The battery of an electric truck stands in a steel box that is open at both sides. Each opening needs a cover that staff take off to roll the battery out.

Heights are from the underside of the box, widths from its middle, depths from the truck's centreline.

- The box's end walls have their outside faces at 287 either way and end at a depth of 443.
- M6 threads in those walls, with their axes along the truck, lie at a depth of 424 and at heights of 50 and 320.
- The cover may not pass a depth of 450, where the deck's edge lies.
- The frame begins at a height of 427.
- Ventilation has its own openings elsewhere. The cover takes knocks from feet and loads, and some acid mist.
- 40 a year.

The threads lie in the end walls, so the cover has to reach round them. I make it a shallow tray from 3 mm S235: a flat face with a 40 mm flange folded back at each end, laser-cut and bent twice, then painted against the acid mist.

It is 582 over the flanges, so 576 inside. That leaves 1 at each end of a box 574 long. Box and cover may each be 0.5 out over their two bends, and the four coats of paint between them take about 0.3: 1.3 in all. With a play of only 0.2 at each end the cover might not go on; the play of 2 in all still leaves 0.7 at the worst. Shim washers stuck inside the flanges at the screws fill the gap, or the screws would bow the face out past the 450 limit. They are picked at the first fitting, as thick as still lets the cover slide on, so the model leaves them out. The cover's outer face lies at the 450 limit, and its inner face stands 4 clear of the wall ends.

The 425 height stays 2 below the frame. Top and bottom edges are left plain, since the two flanges already stiffen the ends where the screws pull. The four holes are 7 for M6 screws, 26 behind the face, which takes up the error of two bends.

The model, in CadQuery:

```python
"""Battery door. z is the height; y = 0 is the outer face, at a depth of 450, and y grows outward."""

import cadquery as cq

SHEET, BEND_R = 3, 3
HALF_W = 450
BAND = 40
BOX_L = 580
BOX_H = 425
DOOR_SCREW_Y, DOOR_SCREW_H = 424, (50, 320)

half = BOX_L / 2 + 1  # 1 clear of the box at each end, for bending errors and paint; shim washers fill it at the screws

inside = (
    cq.Workplane("XY", origin=(0, -BAND, 0))
    .box(2 * (half - SHEET), BAND - SHEET, BOX_H, centered=(True, False, False))
    .edges("|Z and >Y")
    .fillet(BEND_R)
)
screw_holes = (
    cq.Workplane("YZ", origin=(-half, 0, 0))
    .pushPoints([(DOOR_SCREW_Y - HALF_W, h) for h in DOOR_SCREW_H])
    .circle(7 / 2)
    .extrude(2 * half)
)

result = (
    cq.Workplane("XY", origin=(0, -BAND, 0))
    .box(2 * half, BAND, BOX_H, centered=(True, False, False))
    .edges("|Z and >Y")
    .fillet(BEND_R + SHEET)
    .cut(inside)
    .cut(screw_holes)
)
```
